- Wall bracket of a folding bicycle hanger. It carries the hinge and stop of an arm, holds the empty arm up, and takes a helmet.
- Fixing: two 6 mm screws with washers, in masonry or one 45 mm stud.
- Datum: the hinge axis, level, 36 mm from the wall. An M6 screw passes through a sleeve 40 mm long, which must be clamped at its ends.
- Stop: a block on the arm's tail, 24 mm wide, reaching 35.3 mm behind the axis and 12 mm below the arm's centre line. The arm rests 2.5° up when the block's top is level with the axis. Load: 71 N m about the axis, plus 196 N down.
- Latch: a 6 mm cross pin, 51 mm long, sits 11 mm behind the axis. The rising arm must be caught before 81.5° of swing, by sinking 6 mm along its length. A tug puts 1.2 kN on the pin.
- Indoors; 20,000 a year, at low cost.

The arm's moment has to turn into a pull on two screws in line, so I make one narrow strip with two cheeks bent forward, 40 mm apart, to clamp the sleeve.

The block bears under the upper edge of a 28 × 22 mm window, level with the hinge and 31 mm behind it: 71 / 0.031 = 2.3 kN. The window leaves 2 mm beside the block.

The material is S355MC strip, 4.76 mm thick: this cold-forming grade takes the bends' 4 mm inside radius, where plain S355 may crack. I estimate 270 MPa at the 32 mm waist, to be tested, so it needs no hardening. A progressive die suits the volume. The window is broached and the hinge drilled after bending, because 1 mm there is 1.8° at the arm.

Each cheek has a 6.4 mm curved track that ends in a notch. The notch's rear wall leans 7°, so the pin can drop from 80.5° of swing. That wall is within 1° of parallel to the latched arm, so a tug toward the room hardly lifts the pin, and friction holds it.

The foot is bent into a helmet hook, 50 mm out with a 28 mm lip.

CAD program (FreeCAD, mm):

```python
"""Wall plate. The wall is the plane x = 0, and z is measured up from the foot; the hinge axis is at x = 36, z = 131."""

import math

import FreeCAD as App
import Part
from FreeCAD import Vector

PLATE_H, PLATE_W, PLATE_CORNER = 223, 40, 8
PLATE_T, PLATE_BEND = 4.76, 4
WALL_HOLE, WALL_HOLES_Z = 8, (55, 211)  # for 6 mm wall screws with washers
HELMET_OUT, HELMET_LIP, HELMET_W, HELMET_CORNER, TAPER_Z = 50, 28, 26, 10, 45
CHEEK_Z, CHEEK_OUT, CHEEK_ROOT, CHEEK_SLOPE, CHEEK_CORNERS, CHEEK_BLEND = (102, 145), 47.5, 16, 14, (8, 11), 20
WAIST_Y, RELIEF_W, RELIEF_MOUTH, RELIEF_R = 16, 5, 9, 2
CHEEK_GAP = 2 * (WAIST_Y + PLATE_BEND)  # the bends lie outside the waist, which keeps its width
WINDOW_W, WINDOW_H, WINDOW_R = 28, 22, 1.5  # in the back, for the stop block
PLATE_OUTER = PLATE_BEND + PLATE_T
PIVOT_X, PIVOT_Z = 36, 131
DROP = 6
PIN_D = 6
PIN_BEHIND = 11
TRACK_W = 6.4
LIP_R = 0.5
LEAN = 7  # of the notch's rear wall, so that the arm latches before 81.5 degrees of swing
PIVOT_HOLE = 6.2

X, Y, Z = Vector(1, 0, 0), Vector(0, 1, 0), Vector(0, 0, 1)


def rounded(corners, u_axis, v_axis):
    """A face from corners (u, v, radius), listed anticlockwise."""
    points = [u_axis * u + v_axis * v for u, v, _ in corners]
    runs = []  # each corner's point, or the start, middle and end of its arc
    for i, point in enumerate(points):
        radius = corners[i][2]
        if not radius:
            runs.append([point])
            continue
        back = (points[i - 1] - point).normalize()
        ahead = (points[(i + 1) % len(points)] - point).normalize()
        half = back.getAngle(ahead) / 2
        trim = radius / math.tan(half)
        middle = point + (back + ahead).normalize() * (radius / math.sin(half) - radius)
        runs.append([point + back * trim, middle, point + ahead * trim])
    edges = []
    for i, run in enumerate(runs):
        edges.append(Part.LineSegment(runs[i - 1][-1], run[0]).toShape())
        if len(run) == 3:
            edges.append(Part.Arc(*run).toShape())
    return Part.Face(Part.Wire(edges))


def symmetric(half):
    """The corners of one half, and their mirror images across u = 0."""
    return half + [(-u, v, radius) for u, v, radius in reversed(half)]


def extrude_both(face, depth):
    """Extrude a face in the plane y = 0 by depth to each side."""
    return face.translated(Y * -depth).extrude(Y * (2 * depth))


def nearest_edge(shape, point):
    """The edge whose centre is nearest to the point."""
    return min(shape.Edges, key=lambda edge: edge.CenterOfMass.distanceToPoint(point))


def plate_outline():
    """The wall plate above the helmet hook, seen from the room; it has a waist beside the cheeks."""
    edge, (low, high), r = PLATE_W / 2, CHEEK_Z, RELIEF_R
    return rounded(symmetric([
        (HELMET_W / 2, PLATE_OUTER, 0), (edge, TAPER_Z, 0),
        (edge, low - RELIEF_MOUTH, r), (WAIST_Y, low - RELIEF_W, r), (WAIST_Y, high + RELIEF_W, r), (edge, high + RELIEF_MOUTH, r),
        (edge, PLATE_H, PLATE_CORNER)]), Y, Z)


def root_outline():
    """The cheeks and their reliefs, seen from the room."""
    low, high = CHEEK_Z
    return rounded(symmetric([
        (WAIST_Y, low - RELIEF_W, 0), (WAIST_Y, low, RELIEF_R), (PLATE_W, low, 0),
        (PLATE_W, high, 0), (WAIST_Y, high, RELIEF_R), (WAIST_Y, high + RELIEF_W, 0)]), Y, Z)


def cheek_outline():
    """A cheek seen from the side."""
    low, high = CHEEK_Z
    fall = (CHEEK_OUT - CHEEK_ROOT) * math.tan(math.radians(CHEEK_SLOPE))
    return rounded([(0, low, 0), (CHEEK_ROOT, low, CHEEK_BLEND), (CHEEK_OUT, low + fall, CHEEK_CORNERS[0]),
                    (CHEEK_OUT, high - fall, CHEEK_CORNERS[1]), (CHEEK_ROOT, high, CHEEK_BLEND), (0, high, 0)], X, Z)


def around_pivot(radius, angle):
    """The point at this radius from the pivot, swung back by the angle from straight below it."""
    return Vector(PIVOT_X - radius * math.sin(angle), 0, PIVOT_Z - radius * math.cos(angle))


def track_cutter():
    """The cross pin's track; its notch is the latch, and takes the pin from upright to the lean."""
    half, lean = TRACK_W / 2, math.radians(LEAN)
    front, floor = PIVOT_X + half, PIN_BEHIND + DROP + PIN_D / 2
    near, far = PIN_BEHIND - half, PIN_BEHIND + half
    # the lip, where the notch's rear wall meets the outer arc
    angle = lean + math.asin(half * math.cos(lean) / far)
    lip = around_pivot(far, angle)

    rear_foot = Vector(PIVOT_X - half - floor * math.tan(lean), 0, PIVOT_Z - floor)
    front_foot = Vector(front, 0, PIVOT_Z - floor)
    front_top = Vector(front, 0, PIVOT_Z - PIN_BEHIND)
    diagonal = half * math.sqrt(0.5)
    level = math.pi / 2
    edges = [
        Part.LineSegment(rear_foot, front_foot),
        Part.LineSegment(front_foot, front_top),
        Part.Arc(front_top, Vector(PIVOT_X + diagonal, 0, PIVOT_Z - PIN_BEHIND + diagonal), around_pivot(near, 0)),
        Part.Arc(around_pivot(near, 0), around_pivot(near, level / 2), around_pivot(near, level)),
        Part.Arc(around_pivot(near, level), Vector(PIVOT_X - PIN_BEHIND, 0, PIVOT_Z + half), around_pivot(far, level)),
        Part.Arc(around_pivot(far, level), around_pivot(far, (level + angle) / 2), lip),
        Part.LineSegment(lip, rear_foot),
    ]
    cutter = extrude_both(Part.Face(Part.Wire([edge.toShape() for edge in edges])), PLATE_W)
    for corner, radius in ((rear_foot, PIN_D / 2), (front_foot, PIN_D / 2), (lip, LIP_R)):
        cutter = cutter.makeFillet(radius, [nearest_edge(cutter, corner)])
    return cutter


t, inner, outer, side = PLATE_T, PLATE_BEND, PLATE_OUTER, CHEEK_GAP / 2

# the cheeks, bent forward
cheeks = rounded([
    (0, -side - t, outer), (CHEEK_OUT, -side - t, 0), (CHEEK_OUT, -side, 0), (t, -side, inner),
    (t, side, inner), (CHEEK_OUT, side, 0), (CHEEK_OUT, side + t, 0), (0, side + t, outer)], X, Y).extrude(Z * PLATE_H)

# their rounded roots
roots = root_outline().extrude(X * CHEEK_OUT)

# their outline, track and pivot hole
profile = Part.makeBox(outer, 2 * PLATE_W, PLATE_H, Vector(0, -PLATE_W, 0))
profile = profile.fuse(extrude_both(cheek_outline(), PLATE_W)).removeSplitter()
pivot = Part.makeCylinder(PIVOT_HOLE / 2, 2 * PLATE_W, Vector(PIVOT_X, -PLATE_W, PIVOT_Z), Y)
cheeks = cheeks.common(roots).common(profile).cut(track_cutter()).cut(pivot)

# the back
back = plate_outline().extrude(X * t)
for z in WALL_HOLES_Z:
    back = back.cut(Part.makeCylinder(WALL_HOLE / 2, t, Vector(0, 0, z), X))

# the window
window = rounded([
    (-WINDOW_W / 2, PIVOT_Z - WINDOW_H, WINDOW_R), (WINDOW_W / 2, PIVOT_Z - WINDOW_H, WINDOW_R),
    (WINDOW_W / 2, PIVOT_Z, WINDOW_R), (-WINDOW_W / 2, PIVOT_Z, WINDOW_R)], Y, Z).extrude(X * t)

# the helmet hook
hook = extrude_both(rounded([
    (0, TAPER_Z, 0), (0, 0, outer), (HELMET_OUT, 0, outer), (HELMET_OUT, HELMET_LIP, 0),
    (HELMET_OUT - t, HELMET_LIP, 0), (HELMET_OUT - t, t, inner), (t, t, inner), (t, TAPER_Z, 0)], X, Z), HELMET_W / 2)
hook = hook.makeFillet(HELMET_CORNER, [
    nearest_edge(hook, Vector(HELMET_OUT - t / 2, y, HELMET_LIP)) for y in (-HELMET_W / 2, HELMET_W / 2)])

result = cheeks.fuse(back).cut(window).fuse(hook).removeSplitter()
Part.show(result)
```
